The stator of a small two-pole motor has no slots: its winding lies inside a plain iron pack, which closes the magnet's field. Design one sheet of that pack.

- The pack is bonded into an aluminium tube with a 41 mm bore.
- An insulating liner, 31.4 mm outside, slides into the pack and carries the winding.
- The field turns at up to 133 Hz, and the motor can reach about 100 °C.
- The sheets must stay insulated from each other, yet hold together as one pack that can be handled.
- 136,000 sheets a year.

A turning field drives eddy currents in the iron, and their loss grows with the square of the sheet's thickness. At 133 Hz, 0.5 mm electrical steel is a fair choice: 1 mm sheet would lose four times as much to eddies, and thinner grades mean more strokes for the same pack.

The sheet is a plain ring, 40.94 mm outside and 31.5 mm inside. That leaves 0.06 mm for glue in the tube and 0.1 mm for the liner, both on the diameter. All the room between goes to iron, 4.7 mm wide, since the whole field of a two-pole magnet has to pass round through it.

At 136,000 a year it is stamped. A compound die cuts bore and rim in one stroke, so they are concentric on every sheet.

The strip comes coated with bonding varnish. Baked under pressure, it turns the stack into one piece and still insulates each sheet. Welds or rivets would join the sheets electrically and bring the eddy currents back.

The model, in CadQuery:

```python
"""Stator lamination."""

import cadquery as cq

BOND = 0.06  # glue gap, on the diameter
TUBE_BORE = 41
LAMINATION_T = 0.5
STACK_BORE = 31.5

outside = TUBE_BORE - BOND
inside = STACK_BORE
length = LAMINATION_T

result = cq.Workplane("XY").circle(outside / 2).circle(inside / 2).extrude(length)
```
